At the corner of a 200 A cable elbow, current turns from the cable into a replaceable copper contact rod. Design the piece that joins them.

Datum: the rod's axis crosses the cable's axis (X). The cable side is an aluminium barrel, 14.5 mm across, whose solid end face is at x = 17. The rod comes from −Y. Its 12.7 mm shoulder seats at y = −4.5, and it has a 3/8-16 UNC thread from 2.5 to 11.5 mm beyond the shoulder. A 7.5 mm plain end runs on to 17 mm. The rod is tightened to 13.6 N·m, and the shoulder must carry part of the current.

The piece is pushed in through a 15 mm rubber bore and ends in a soft nest that closes at x = −9.5. The nest has to stop it turning. Yearly quantity 100,000.

Copper is the natural partner for a copper rod, and it can be friction welded to the aluminium barrel, so this is a 14.5 mm slug of ETP copper from x = −9 to 17.

A flat at y = −4.5, formed cold on the slug, seats the rod's shoulder and keys the piece in its nest. The tab behind it is 11.75 mm thick and has 143 mm² of section, or 1.4 A/mm² before the hole.

The threaded hole goes right through. About 8 mm of full thread engages, and the rod's plain end passes out at the back. A countersink of 9.8 mm leads the thread in.

The flat is 11.4 mm wide, so the 12.7 mm shoulder overhangs it slightly and bears mostly fore and aft, on 46 mm². That is the price of passing the 15 mm bore. Drilling and tapping wait until the barrel is welded on, so that the hole is placed from the finished lug.

The model, in FreeCAD:

```python
"""Lug head."""

import FreeCAD as App
import Part
from FreeCAD import Vector

LUG_D, LUG_X0, FLAT_X, FLAT_Y, WELD_X = 14.5, -9, 11, -4.5, 17
COUNTERSINK_D = 9.8
THREAD_D = 9.525

head = Part.makeCylinder(LUG_D / 2, WELD_X - LUG_X0, Vector(LUG_X0, 0, 0), Vector(1, 0, 0))
head = head.makeFillet(1, [e for e in head.Edges if abs(e.CenterOfMass.x - LUG_X0) < 1e-4])

# Flat for the probe's shoulder
head = head.cut(Part.makeBox(2 * LUG_D, LUG_D, LUG_D,
                             Vector(FLAT_X - 2 * LUG_D, FLAT_Y - LUG_D, -LUG_D / 2)))

# Countersunk hole, 90 degrees
flat_center = Vector(0, FLAT_Y, 0)
head = head.cut(Part.makeCylinder(THREAD_D / 2, LUG_D, flat_center, Vector(0, 1, 0)))
head = head.cut(Part.makeCone(COUNTERSINK_D / 2, 0, COUNTERSINK_D / 2, flat_center, Vector(0, 1, 0)))

result = head
Part.show(result)
```
